- One of two legs on which a hand-held sextant stands on a chart table; a third foot belongs to another part.
- Frame: an aluminium boss, 16 mm across at its lower face and 12.5 mm thick, with an M5 thread right through. Its lower face is the datum, 47.5 mm above the table.
- A swinging arm passes 2 mm above the boss's upper face, so nothing may stand proud there.
- Load: the whole instrument, 1.1 kg, may come down on one leg. Allow 11 N sideways at the tip.
- It must be tightened without marking its visible surface.
- Salt air and spray.
- 800 a year.

The table height fixes 47.5 mm below the boss, and the arm above limits the stud to the boss's 12.5 mm.

I turn the leg in one piece from free-cutting brass bar and nickel plate it against salt. The body is 8 mm across, which gives a broad shoulder against the boss. The last 16 mm taper to a 5 mm tip with a chamfered end.

The M5 stud has a 3.9 mm relief under the shoulder, so that the leg screws fully home. That is also its weakest section: 11 N x 47.5 mm / 5.8 mm³ = 90 MPa, which brass bar stands.

A 2.5 mm cross hole, 6 mm from the shoulder, takes a tommy bar. The leg can then be tightened without pliers on the plating.

The model, in FreeCAD:

```python
"""Leg. Drawn upside down: the shoulder is z = 0, and the tip points up."""

import FreeCAD as App
import Part
from FreeCAD import Vector

PITCH = {2: 0.4, 2.5: 0.45, 3: 0.5, 4: 0.7, 5: 0.8}  # ISO coarse threads

TOP = 60  # the boss's upper face, above the table
LIMB_T = 12.5
LEG_D = 8
LEG_TAPER = 16
STUD = 5
TOMMY_D, TOMMY_Z = 2.5, 6  # the cross hole that the leg is tightened by


def turned(*profile):
    """A revolve about z through (diameter, z) corners."""
    points = [Vector(d / 2, 0, z) for d, z in profile]
    face = Part.Face(Part.makePolygon(points + points[:1]))
    return face.revolve(Vector(0, 0, 0), Vector(0, 0, 1), 360)


def relief(d, pitch):
    """The diameter and the width of a thread's relief."""
    return round(d - 1.4 * pitch, 1), max(1.5 * pitch, 1)


def stud(d, pitch, length):
    """The outline of a thread that hangs from a shoulder at z = 0, from its tip up through its relief."""
    root, width = relief(d, pitch)
    return [(0, -length), (root, -length), (d, (d - root) / 2 - length), (d, -width), (root, -width), (root, 0)]


length = TOP - LIMB_T
leg = turned(
    *stud(STUD, PITCH[STUD], LIMB_T),
    (LEG_D, 0),
    (LEG_D, length - LEG_TAPER),
    (5, length - 1),
    (3, length),
    (0, length),
)
tommy = [Part.makeCylinder(TOMMY_D / 2, LEG_D, Vector(0, 0, TOMMY_Z), Vector(side, 0, 0)) for side in (1, -1)]

result = leg.cut(tommy)
Part.show(result)
```
